The shin tube of a powered ankle prosthesis for an 80 kg user joins the ankle to the knee parts.

- Datum: the tube's lower end, against the stop in the lower adapter.
- Both adapters have 30 mm tube bores, 27 mm deep. Their stops are 285 mm apart.
- A split bracket with a 30 mm bore clamps on from 47.5 to 76.5 mm up. A 4 mm dowel in its rear half enters the tube 55 mm up, by 2.5 mm, to fix height and heading.
- Loads: 800 N along the tube and up to 148 N·m of bending above the bracket; every push-off brings 138 N·m. The bracket is pushed down with up to 2,600 N.
- Light, because it swings with the leg; sweat and handling.
- Five a year.

Outside diameter and length follow from the adapters, so wall and alloy are what I choose. With a 2 mm wall the section modulus is 1,155 mm³, and 148 N·m gives 128 MPa.

For a single overload the plain tube's 128 MPa governs. The dowel hole sits at the back, the side that bending stretches most, and a small hole roughly triples the stress at its edge: to about 380 MPa, if all 148 N·m reached it. Inside the bracket only about a quarter does, which makes some 100 MPa. 6061 yields near 275, 7075-T6 near 500. The dowel also backs up the clamp: if that slipped altogether, 2,600 N on 4 × 2 mm of wall would be 325 MPa.

For walking, fatigue governs. The bracket feeds the bending in over its 29 mm of height, and the hole lies 7.5 mm above its lower edge. So about a quarter of each push-off's 138 N·m gets there: 36 N·m, or some 93 MPa at the hole's edge. The plain tube at the bracket's upper edge takes it all, 0 to 119 MPa, which is 60 either side of 60. Polished 7075-T6 endures about 160 either way, 6061 about 95. Rubbing under the clamp's edge can halve that or worse, and anodising lowers it further: 6061 is then out, and 7075 has little or nothing to spare.

So it is drawn 7075 tube, sawn to 285 mm. One 4.1 mm hole is drilled through the rear wall only, which leaves the front wall whole. Anodising protects it from sweat. Before anyone walks on one, an anodised tube clamped in its bracket must stand 3 million push-offs of 138 N·m on a rig.

CAD program (CadQuery, mm):

```python
"""Pylon."""

import cadquery as cq

UPPER_YOKE_L = 32
PYLON_D, PYLON_WALL = 30, 2  # standard 30 mm prosthetic tube
WEB_T = 3
PYLON_FROM, PYLON_L = UPPER_YOKE_L + WEB_T, 285
BRACKET_AT = 82.5
ARM_H = 15
KEY_PIN_HOLE = 4.1
ROD_AT = BRACKET_AT + ARM_H / 2

pylon = (
    cq.Workplane("XY")
    .circle(PYLON_D / 2)
    .circle(PYLON_D / 2 - PYLON_WALL)
    .extrude(PYLON_L)
)

# key pin hole, through the -X wall only
key_pin_hole = (
    cq.Workplane("YZ", origin=(0, 0, ROD_AT - PYLON_FROM))
    .circle(KEY_PIN_HOLE / 2)
    .extrude(-PYLON_D)
)

result = pylon.cut(key_pin_hole)
```
